Sheet for the stator of an eight-pole servo motor with one coil on each of twelve teeth. Diameters are about the shaft axis.

- Stack: 100 sheets, 50 mm long, welded along its outside.
- Rotor: 95 across; the field in the gap peaks at about 0.95 T, at up to 200 Hz.
- Coils: 90 turns of 0.95 wire a tooth, over a 0.3 liner, wound in place by a 2.4 mm needle.
- Frame: aluminium, bore 160, put on at 200 °C. It must grip the stack against 28.7 N m at 100 °C.
- End insulators: four pegs of 2.85 on a 144 circle, in line with teeth, which must centre them. Shrinkage varies the distance between opposite pegs by up to 0.5.
- 400,000 sheets a year.

With 400,000 sheets a year, a progressive die is the only sensible route. A stack of 100 in 50 mm makes each sheet 0.5 thick, and M400-50A is made in that gauge.

The 96.6 bore leaves a 0.8 mm gap round the rotor. One pole carries 0.95 x 95.8 / 4 = 22.8 mT m. A tooth takes 0.866 of that, so 13.5 mm of width gives 1.5 T. Half of the pole's flux passes the yoke, which is 7.6 mm behind the middle of a slot: also 1.5 T.

The slot mouths are 3.5 wide for the 2.4 needle.

The outside is 160.2. Aluminium outgrows steel by about 0.15 mm at 100 °C, so 0.05 of grip remains. Six notches keep the weld seams below that seat.

Peg slots are 3 wide and 3.8 long and point to the axis. Their flanks centre the insulator, and their length takes up its shrinkage.

The model, in CadQuery:

```python
"""Lamination."""

import math
import cadquery as cq


def polar(radius, angle):
    return radius * math.cos(math.radians(angle)), radius * math.sin(math.radians(angle))


def ring_of(circle, count, start=0):
    return [polar(circle / 2, start + 360 / count * k) for k in range(count)]


SHEET = 0.5
STATOR, STATOR_FIT, STATOR_BORE = 160, 0.2, 96.6  # the frame goes on at 200 C, and grips up to 130 C: at 100 C still with 250 N m
SLOTS, FIRST_TOOTH, TOOTH_W, SLOT_MOUTH, TIP_BACK, SLOT_FLOOR = 12, 15, 13.5, 3.5, 51, 70
HALF_SLOT = math.radians(180 / SLOTS)
PEG_CIRCLE, PEGS, FIRST_PEG = 144, 4, FIRST_TOOTH + 30
PEG_SLOT_W = 3
PEG_SLOT_L = 3.8
WELD_NOTCH, WELD_NOTCHES = 4, ring_of(STATOR + 1, 6, FIRST_TOOTH)


def slot():
    """A slot about +x, between parallel teeth."""
    sine, cosine = math.sin(HALF_SLOT), math.cos(HALF_SLOT)
    flank = TOOTH_W / 2
    half = [
        (STATOR_BORE / 2 - 2, SLOT_MOUTH / 2),
        (TIP_BACK, SLOT_MOUTH / 2),
        (TIP_BACK, (TIP_BACK * sine - flank) / cosine),
        (SLOT_FLOOR * cosine + flank * sine, SLOT_FLOOR * sine - flank * cosine),
    ]
    points = [*half, (SLOT_FLOOR / cosine, 0), *[(x, -y) for x, y in half[::-1]]]
    profile = cq.Sketch().polygon([*points, points[0]]).vertices(">Y or <Y").fillet(0.5)
    return cq.Workplane("XY").placeSketch(profile).extrude(SHEET)


lamination = (
    cq.Workplane("XY")
    .circle((STATOR + STATOR_FIT) / 2)
    .circle(STATOR_BORE / 2)
    .extrude(SHEET)
)

slots = cq.Workplane("XY").polarArray(0, 0, 360, SLOTS).eachpoint(slot().val())
for tool in slots.vals():
    lamination = lamination.cut(cq.Workplane(obj=tool))

# For the stacking pins, then the end insulators' pegs.
peg_slots = (
    cq.Workplane("XY")
    .polarArray(PEG_CIRCLE / 2, FIRST_PEG, 360, PEGS)
    .slot2D(PEG_SLOT_L, PEG_SLOT_W)
    .extrude(SHEET)
)

# the seams lie below the seat
weld_notches = (
    cq.Workplane("XY")
    .pushPoints(WELD_NOTCHES)
    .circle(WELD_NOTCH / 2)
    .extrude(SHEET)
)

result = lamination.cut(peg_slots).cut(weld_notches)
```
